- Main body of a closed, fanless servo motor: holds the stator and gives its heat to still air.
- Datum: rear end face z = 0, on the shaft axis; y is up.
- End shields at z = 0 and 279: spigots 155.9 mm across, 8 long, with O-rings; four M8 screws each at x, y = ±76.0.
- Steel stator pack, 155.25 across, z = 55 to 235, fitted from the rear; it must never turn or slide. Coil heads, 150 across, reach 33 beyond it.
- Connection box on a bare metal face at y = 94.7: M4 screws at x = ±22.5, z = 9 and 56; earth screw M4 at x = 11, z = 29; lead opening 15 across by 8 along, at z = 20.
- Peak torque 120 N m; 380 W of heat; body at 100 °C, pack at 110 °C.
- Lint and hosing down. Room: 210 mm square.
- 1,500 a year.

Fins, screw corners and flat bands can all run the full length, so one extruded 6063-T6 section makes the body. It has 24 fins, 2.4 mm at the tip and about 3.1 mm at the root. Three bands are hollow to save metal; the top one stays solid for the M4 threads.

The tube is extruded with a 151 mm bore, which leaves 2 mm a side to machine the seat to 155.0 mm. That gives the pack 0.25 mm of interference. Aluminium outgrows steel by 0.0018 mm a kelvin here, so about 0.13 mm is left when hot, and torque and heat still pass without a pin.

A 153 mm stop ring at z = 235 locates the pack. A 5 mm relief before it lets the hone run out. The bore is 156 mm elsewhere, which takes the spigots and clears the coil heads by 3 mm. The M8 threads are 22 mm deep because the metal is soft.

The model, in build123d:

```python
"""Housing."""

import math
from build123d import *

HALF = 95  # half the square, and the height of the axis
CORNER_CUT = 10
BOLT_CIRCLE = 215  # IEC 60072 flange FF215; the shield screws lie in line with its holes
BOLT_AT = BOLT_CIRCLE / 2 / math.sqrt(2)
CORNERS = [(a * BOLT_AT, b * BOLT_AT) for a, b in ((1, 1), (-1, 1), (-1, -1), (1, -1))]
TAP_DRILL = {3: 2.5, 4: 3.3, 5: 4.2, 8: 6.8, 12: 10.2}
FRONT_JOINT_X, REAR_JOINT_X = -78, -357
HOUSING_L = FRONT_JOINT_X - REAR_JOINT_X
TUBE_OD, TUBE_BORE = 165, 151  # as extruded, with 2 a side of stock for the stator's seat
BAND_W = 61
FINS = (37, 48.5, 61.5)  # the same on the sides and underneath
FIN_TIP, FIN_ROOT, FIN_RADIUS = 2.4, 3.4, 0.8
RIB_TIP, RIB_FOOT = 82, 66  # flank of the corner rib
CHANNEL_WALL, CHANNEL_WEB = 3.5, 4  # hollows in three of the bands
CORNER_HOLLOW_D, CORNER_HOLLOW_R = 8, 119.5
REGISTER_D = 156  # takes the shields' spigots, and runs on past the coil heads
STOP_D, STOP_L, RUN_OUT_L, SEAT_LEAD = 153, 2.5, 5, 3  # the stator's stop ring, the hone's run-out before it, and the seat's lead-in
SHIELD_THREAD_L, SHIELD_DRILL_L = 22, 27
BOX_SEAT_DEPTH, BOX_SEAT_RADIUS = 0.3, 7  # milled on the top band and kept bare of paint, for the earth lug and the box's lands
BOX_SEAT_Z = 2 * HALF - BOX_SEAT_DEPTH
STATOR_OD = 155
SHEET_T = 0.5
LAMINATIONS = 360
STACK_L, STACK_FRONT_X = SHEET_T * LAMINATIONS, -122
STACK_REAR_X = STACK_FRONT_X - STACK_L
BOX_X = -324.5
FOOT_L = 66
BOX_SCREWS = [(a * 23.5, b * 22.5) for a in (1, -1) for b in (1, -1)]
LEAD_X = -337
LEAD_SLOT_L = 15
LEAD_SLOT_W = 8
GROMMET_L = 18.6
EARTH_AT = (-328, 11)
ON_BASE = (Align.CENTER, Align.CENTER, Align.MIN)
UNDER = (Align.CENTER, Align.CENTER, Align.MAX)


def half_section(points):
    """A closed outline of (diameter, z), ready to be revolved about Z."""
    with BuildSketch(Plane.XZ) as section:
        Polygon(*[(d / 2, z) for d, z in points], align=None)
    return section.sketch


def housing_section():
    """The extruded profile: a tube, four flat bands, 24 fins and four corner ribs."""
    side = HALF - CORNER_CUT
    with BuildSketch() as section:
        Circle(TUBE_OD / 2)
        with PolarLocations(0, 4):
            Rectangle(HALF, BAND_W, align=(Align.MIN, Align.CENTER))
            for at in (*FINS, *(-f for f in FINS)):
                root = math.sqrt((TUBE_BORE / 2) ** 2 - at**2)
                Polygon((root, at - FIN_ROOT / 2), (HALF, at - FIN_TIP / 2), (HALF, at + FIN_TIP / 2), (root, at + FIN_ROOT / 2), align=None)
            Polygon((FINS[-1], FINS[-1]), (BOLT_AT, FINS[-1]), (BOLT_AT, RIB_FOOT), (HALF, RIB_TIP), (HALF, side),
                    (side, HALF), (RIB_TIP, HALF), (RIB_FOOT, BOLT_AT), (FINS[-1], BOLT_AT), align=None)
            Rectangle(FINS[-1], FINS[-1], align=(Align.MIN, Align.MIN))  # closes the root of the rib
        with BuildSketch(mode=Mode.SUBTRACT):  # the top band stays solid for the box's threads
            with PolarLocations(0, 3, start_angle=180, angular_range=270):
                Rectangle(HALF - CHANNEL_WALL, BAND_W - 2 * CHANNEL_WALL, align=(Align.MIN, Align.CENTER))
                Rectangle(HALF, CHANNEL_WEB, align=(Align.MIN, Align.CENTER), mode=Mode.SUBTRACT)
            Circle(TUBE_OD / 2, mode=Mode.SUBTRACT)
        fillet(section.vertices(), FIN_RADIUS)
        with PolarLocations(CORNER_HOLLOW_R, 4, 45):
            Circle(CORNER_HOLLOW_D / 2, mode=Mode.SUBTRACT)
        Circle(TUBE_BORE / 2, mode=Mode.SUBTRACT)
    return section.sketch


SEAT_START, HOUSING_SHOULDER = STACK_REAR_X - REAR_JOINT_X, STACK_FRONT_X - REAR_JOINT_X
SEAT_END = HOUSING_SHOULDER - RUN_OUT_L
HOUSING_REAR_BORE = [(REGISTER_D + 1.2, 0), (REGISTER_D, 1.5), (REGISTER_D, SEAT_START - SEAT_LEAD), (STATOR_OD, SEAT_START)]
HOUSING_SEAT = [(STATOR_OD, SEAT_END), (REGISTER_D, SEAT_END), (REGISTER_D, HOUSING_SHOULDER)]
HOUSING_FRONT_BORE = [(REGISTER_D + 1.2, HOUSING_L), (REGISTER_D, HOUSING_L - 1.5), (REGISTER_D, HOUSING_SHOULDER + STOP_L + 1.5),
                      (STOP_D, HOUSING_SHOULDER + STOP_L), (STOP_D, HOUSING_SHOULDER)]
BOX_SEAT_L, BOX_SEAT_W = BOX_X + FOOT_L / 2 - REAR_JOINT_X, BAND_W + 4
HOUSING_TOP_HOLES = [(y, BOX_X + x - REAR_JOINT_X) for x, y in BOX_SCREWS] + [(EARTH_AT[1], EARTH_AT[0] - REAR_JOINT_X)]
TOP_THREAD_L, TOP_DRILL_L = 10, 12


def tapped(d, thread, drilled):
    """Cuts a blind tapped hole down from each current location: the thread at its major diameter, the core hole and the drill's point."""
    core = TAP_DRILL[d]
    Cylinder(d / 2, thread, align=UNDER, mode=Mode.SUBTRACT)
    with Locations((0, 0, -drilled)):
        Cylinder(core / 2, drilled, align=ON_BASE, mode=Mode.SUBTRACT)
        Cone(0, core / 2, core / 2 / math.tan(math.radians(70)), align=UNDER, mode=Mode.SUBTRACT)


with BuildPart() as housing:
    extrude(housing_section(), HOUSING_L)
    revolve(half_section([(0, 0), *HOUSING_REAR_BORE, *HOUSING_SEAT, *HOUSING_FRONT_BORE[::-1], (0, HOUSING_L)]), Axis.Z, mode=Mode.SUBTRACT)
    for end in (Plane.XY.rotated((180, 0, 0)), Plane.XY.offset(HOUSING_L)):
        with Locations(end), Locations(*CORNERS):
            tapped(8, SHIELD_THREAD_L, SHIELD_DRILL_L)
    seat = Plane((0, BOX_SEAT_Z - HALF, 0), x_dir=(0, 0, 1), z_dir=(0, 1, 0))
    with BuildSketch(seat):
        RectangleRounded(2 * BOX_SEAT_L, BOX_SEAT_W, BOX_SEAT_RADIUS)
    extrude(amount=BOX_SEAT_DEPTH, mode=Mode.SUBTRACT)
    with Locations(seat), Locations(*[(z, x) for x, z in HOUSING_TOP_HOLES]):
        tapped(4, TOP_THREAD_L, TOP_DRILL_L)
    with BuildSketch(seat):
        with Locations((LEAD_X - REAR_JOINT_X, 0)):
            SlotOverall(LEAD_SLOT_L, LEAD_SLOT_W, rotation=90)
    extrude(amount=-GROMMET_L, mode=Mode.SUBTRACT)

result = housing.part
```
